We need a seat between the rover's deck and its two electronics boxes. Take the point midway between the boxes as zero, x toward the tail.

Each box has a foot 160 long and 176 wide, centred at x ±101. Its four M4 screws stand at x ±31 and ±171, y ±26, and go on into nuts in the deck. Under each box a rubber grommet, 22.6 across, hangs 2 mm down at x −115 and x 87, y −34, with leads through it.

There are more M4 threads below, at x 0, y ±61 and at x −188, y ±78. The deck is 196 wide from x −197 back; ahead of that a nose 104 wide runs on to x −228. Four deck screws with 7.6 mm heads, at x 190, y ±61 and at x −210, y ±42, must stay free.

Up to 10 kg may stand on a box. Dry use; 50 a year.

A flat plate does this job, so it is laser-cut from 5052 sheet and clear anodised, with no folds.

I make it 3 mm thick. The grommets hang 2 mm below the boxes, so they end inside the plate. Their holes are 27 mm, which leaves about 2 mm all round the 22.6 mm rubber.

The outline is 380 × 190 mm with 8 mm corners. Across, it shows 7 mm beyond the boxes' feet and stays inside the deck. In front it runs 14 mm past the first box, because the corner screws' heads need that strip, and ends 11 mm short of the screw heads on the nose. At the back it stops at x 185, about 1 mm short of the deck's own screw heads.

Two screws in the 42 mm gap between the boxes and two at the front corners hold the tray by itself, so a box can come off without loosening it. All screw holes are 4.5 mm clearance; the threads are in the pieces below.

The part in build123d (millimetres):

```python
"""Tray. The brief's zero lies at x = -55 here; the underside is z = 0."""

from build123d import *

SIDES = (1, -1)
CLEAR = {2: 2.2, 2.5: 2.7, 3: 3.4, 4: 4.5, 5: 5.5, 6: 6.6}  # clearance hole for each thread
FLOOR_PORT_HOLE = 20
FLANGE_SCREW_Y = 61
DECK_T = 3
TRAY_FROM, TRAY_TO, TRAY_HALF = -250, 130, 95
TRAY_SCREWS = [(-55, s * FLANGE_SCREW_Y) for s in SIDES]  # between the boxes
TRAY_CORNER_SCREWS = [(TRAY_FROM + 7, s * 78) for s in SIDES]
COMPUTER_X, CONTROL_X = -156, 46
BOX_SCREWS = [(a * 70, s * 26) for a in SIDES for s in SIDES]
BOX_PORT = (-14, -34)


def holes(points, d, plane=Plane.XY, depth=None):
    """Round holes in the part being built: right through, or so deep on either side of the plane."""
    with Locations(*[plane.location * Pos(*p) for p in points]):
        Cylinder(d / 2, 2 * (depth or 600), mode=Mode.SUBTRACT)


BOX_SCREWS_ON_DECK = [(middle + x, y) for middle in (COMPUTER_X, CONTROL_X) for x, y in BOX_SCREWS]
DECK_PORTS = [(middle + BOX_PORT[0], BOX_PORT[1]) for middle in (COMPUTER_X, CONTROL_X)]

with BuildPart() as tray:
    with BuildSketch():
        with Locations(((TRAY_FROM + TRAY_TO) / 2, 0)):
            RectangleRounded(TRAY_TO - TRAY_FROM, 2 * TRAY_HALF, 8)
    extrude(amount=DECK_T)
    holes(BOX_SCREWS_ON_DECK + TRAY_SCREWS + TRAY_CORNER_SCREWS, CLEAR[4])
    holes(DECK_PORTS, FLOOR_PORT_HOLE + 7)

result = tray.part
```
